A tiny motor drives a toy car's axle through this gear. All distances run from the motor's front face.

- Shaft: plain, 0.8 mm across, ending at 5.0 mm. The pinion is pressed on by hand, and its position must set itself.
- A fixed rib beside the shaft reaches out to 1.35 mm; stay at least 0.6 mm clear of it.
- A tyre's side may come as near as 6.55 mm.
- Mating gear: acetal, 34 teeth, module 0.5, 20 degrees, profile shift -0.15, 17.8 mm over the tips, centre distance 10.52 mm. Its teeth range from 2.5 to 4.5 mm as its axle floats.
- That gear arrives endwise from the tyre's side, pushed by a child who can't see the teeth.
- Ratio 4.25 to 1, up to 12,000 rpm, 0.175 mN m at stall, no lubricant.
- Yearly need: 50,000.

With 34 teeth on the gear, the ratio leaves 8 here. So few teeth are undercut at the root; a profile shift of +0.3 reduces this and leaves about 1.1 mm of wall round the bore. Nylon runs dry against acetal.

The bore is blind and 2.8 mm deep. The shaft bottoms in it, so the pinion always starts at 5.0 - 2.8 = 2.2 mm, 0.85 clear of the rib. At 3.4 mm long it ends at 5.6, which leaves 0.95 to the tyre.

The shaft is plain, so the bore has to grip by itself. It is 0.79 mm across, with three flats 0.36 mm from the centre that crush as the shaft enters.

Full teeth run from 2.2 to 5.0 mm and cover the gear's whole range. Over the last 0.6 mm they taper, which guides the arriving gear when its teeth come near the gaps. They don't end in points, though: each ends in a flat about 0.4 mm wide, and the gear's square-ended teeth are 0.65 mm wide. Together that is 1.05 of the 1.57 mm from tooth to tooth, so about two pushes in three stop end against end. The child must then turn the wheel slowly while pushing lightly, until the teeth slip in. Nobody has to see them, but the car's instructions must say so.

The model, in build123d:

```python
"""Pinion. z = 0 is the mouth of its bore, 2.2 mm from the motor's front face; z runs away from the motor."""

from math import acos, cos, degrees, pi, radians, sin, tan
from build123d import *

LEAD_IN = 0.3
SHAFT_D = 0.8
MODULE, PRESSURE_ANGLE, DEDENDUM, TOOTH_THINNING = 0.5, 20, 1.35, 0.08  # 0.12 of backlash, 0.05 to 0.28 at the limits of moulding and play
RIBS = 3
PINION_TEETH, PINION_SHIFT, PINION_D, PINION_W = 8, 0.3, 5.2, 3.4
PINION_NOSE_L, PINION_NOSE_D, PINION_NOSE_THINNING = 0.6, 4.4, 0.5  # the teeth taper to blunt ends 0.4 wide, which ease the gear into mesh as the wheel is turned
PINION_BORE, PINION_DEPTH = SHAFT_D - 0.01, 2.8  # blind: the shaft bottoms with the teeth 0.85 clear of the front rib
PINION_RIB_D = SHAFT_D - 0.08  # flat crush ribs in the bore grip the plain shaft
LOW = (Align.CENTER, Align.CENTER, Align.MIN)


def polar(r, angle):
    return r * cos(radians(angle)), r * sin(radians(angle))


def lead_in(bore_d):
    """The chamfer at the mouth of a ribbed bore, which runs on over the ribs."""
    with BuildPart() as mouth:
        Cone(bore_d / 2 + LEAD_IN, bore_d / 2 - LEAD_IN, 2 * LEAD_IN, align=LOW)
    return mouth.part


def spur_outline(teeth, shift, tip_d, thinning=TOOTH_THINNING):
    """Involute teeth with round roots; the first tooth points along x."""
    pitch_r, alpha = MODULE * teeth / 2, radians(PRESSURE_ANGLE)
    base_r, root_r = pitch_r * cos(alpha), pitch_r - (DEDENDUM - shift) * MODULE
    thickness = MODULE * (pi / 2 + 2 * shift * tan(alpha)) - thinning

    def half_angle(r):
        roll = acos(min(base_r / r, 1))
        return degrees(thickness / (2 * pitch_r) + tan(alpha) - alpha - tan(roll) + roll)

    start_r, step = max(base_r, root_r + 0.3 * MODULE), 360 / teeth
    radii = [start_r + (tip_d / 2 - start_r) * (k / 5) ** 1.5 for k in range(6)]
    with BuildSketch() as outline:
        with BuildLine():
            for mid in (k * step for k in range(teeth)):
                rising = [polar(r, mid - half_angle(r)) for r in radii]
                falling = [polar(r, mid + half_angle(r)) for r in reversed(radii)]
                Spline(*rising)
                ThreePointArc(rising[-1], polar(tip_d / 2, mid), falling[0])
                Spline(*falling)
                ThreePointArc(falling[-1], polar(root_r, mid + step / 2), polar(start_r, mid + step - half_angle(start_r)))
        make_face()
    return outline.sketch


def pinion_bore():
    with BuildSketch() as bore:
        Circle(PINION_BORE / 2)
        RegularPolygon(PINION_RIB_D / 2, RIBS, major_radius=False, mode=Mode.INTERSECT)
    return bore.sketch


outline, nose = spur_outline(PINION_TEETH, PINION_SHIFT, PINION_D), spur_outline(PINION_TEETH, PINION_SHIFT, PINION_NOSE_D, PINION_NOSE_THINNING)
bore, mouth, full_w = pinion_bore(), lead_in(PINION_BORE), PINION_W - PINION_NOSE_L
with BuildPart() as pinion:
    extrude(outline, amount=full_w, dir=(0, 0, 1))
    loft([Pos(0, 0, full_w) * outline, Pos(0, 0, PINION_W) * nose], ruled=True)
    extrude(bore, amount=PINION_DEPTH, mode=Mode.SUBTRACT)
    add(mouth, mode=Mode.SUBTRACT)

result = pinion.part
```
